A magnetic drill carries its own cutting fluid, which runs down to the cutter by gravity. Design the container. Datum: middle of the lower shelf's top face; z up.
- At least 0.35 litres, draining to the last few millilitres.
- It drops from above into a bracket: a lower shelf with a 46 mm hole, and a frame at z 85.5 to 88.5 with an opening of 82 × 62 mm.
- A thumb screw's head, underside at z 98.5, reaches 5 mm in over one long side and must keep it from lifting.
- Outlet: a valve with an M10 × 1 thread 8 mm long, a 16 mm sealing washer, and a nut tightened from inside.
- Snap cap: 53.6 mm bore, 12.5 mm deep, with three lugs reaching in to 51.8 mm, 6 to 7 mm below its ceiling.
- The level should show through the wall.
- Knocks, oil, 3,000 a year.

A hollow body with a narrower mouth is a blow moulding. HDPE resists oil and knocks, and left uncoloured it shows the level. The walls are 1.5 mm and the corners are rounded by 7 to 8 mm, because the plastic thins where it stretches into corners.

The body is 80 × 60 × 99 mm, which slips through the frame with 1 mm a side and holds about 0.4 litres. Its shoulder comes just under the thumb screw's head.

Below, a funnel 14 mm deep passes the shelf's hole; about 3 ml stays, below the thread's end. Its flat end seats the valve's washer, and the 10.2 mm outlet is drilled there after moulding.

The neck is 51.2 mm outside and 48.2 mm inside, wide enough to bring the valve's nut in and hold it. A bead 0.9 mm high catches the cap's lugs. The mould parts through the neck's axis, so the bead is no undercut.

The model, in FreeCAD:

```python
"""Tank."""

import math

import FreeCAD as App
import Part
from FreeCAD import Vector

TANK_W = 80
TANK_D = 60
TANK_H = 99
TANK_R = 7
TANK_WALL = 1.5
FUNNEL_D = 46
FUNNEL_H = 14
TANK_NECK = 51.2
CAP_Z = 102
BEAD = 0.9
OUTLET_D = 10.2
OUTLET_DEPTH = 3


def turned(*profile):
    """Revolves (r, z) corners about an upright axis."""
    points = [Vector(r, 0, z) for r, z in profile]
    face = Part.Face(Part.makePolygon(points + points[:1]))
    return face.revolve(Vector(0, 0, 0), Vector(0, 0, 1), 360)


def tank_section(inset, y):
    """The tank's rounded outline at y, moved in by inset."""
    x, z = TANK_W / 2 - inset, TANK_H / 2 - inset
    r = TANK_R + 1 - inset
    c = r * (1 - math.sqrt(0.5))

    def point(px, pz):
        return Vector(px, y, TANK_H / 2 + pz)

    edges = [
        Part.LineSegment(point(r - x, -z), point(x - r, -z)),
        Part.Arc(point(x - r, -z), point(x - c, c - z), point(x, r - z)),
        Part.LineSegment(point(x, r - z), point(x, z - r)),
        Part.Arc(point(x, z - r), point(x - c, z - c), point(x - r, z)),
        Part.LineSegment(point(x - r, z), point(r - x, z)),
        Part.Arc(point(r - x, z), point(c - x, z - c), point(-x, z - r)),
        Part.LineSegment(point(-x, z - r), point(-x, r - z)),
        Part.Arc(point(-x, r - z), point(c - x, c - z), point(r - x, -z)),
    ]
    return Part.Wire([edge.toShape() for edge in edges])


def tank_shape(wall=0):
    """The tank's outside, or with its wall the room inside."""
    r, neck = FUNNEL_D / 2 - 1.2 * wall, TANK_NECK / 2 - wall
    depth = TANK_D / 2 - wall
    taper = depth * math.tan(math.radians(1))
    half = Part.makeLoft(
        [tank_section(wall, 0), tank_section(wall + taper, -depth)], True, True
    )
    front = min(half.Faces, key=lambda face: face.CenterOfMass.y)
    half = half.makeFillet(TANK_R - wall, front.Edges)
    body = half.fuse(half.mirror(Vector(0, 0, 0), Vector(0, 1, 0)))

    funnel = turned(
        (0, wall - FUNNEL_H),
        (r - 8 + 0.5 * wall, wall - FUNNEL_H),
        (r + 0.6 * wall, wall),
        (r + 0.6 * wall, 10),
        (0, 10),
    )
    bottom = min(funnel.Faces, key=lambda face: face.CenterOfMass.z)
    funnel = funnel.makeFillet(4 - wall, bottom.Edges)

    spout = turned(
        (0, TANK_H - 10),
        (neck + 0.8 * wall, TANK_H - 10),
        (neck + 0.8 * wall, TANK_H - 1.4 * wall - 0.1),
        (neck, TANK_H - 0.6 * wall),
        (neck, CAP_Z + 6),
        (neck + BEAD, CAP_Z + 6 + BEAD),
        (neck + BEAD, CAP_Z + 8),
        (neck, CAP_Z + 10),
        (neck, CAP_Z + 12.5),
        (0, CAP_Z + 12.5),
    ).removeSplitter()
    return body.fuse(funnel).fuse(spout)


outlet = Part.makeCylinder(OUTLET_D / 2, OUTLET_DEPTH, Vector(0, 0, -FUNNEL_H))

result = tank_shape().cut(tank_shape(TANK_WALL)).cut(outlet)
Part.show(result)
```
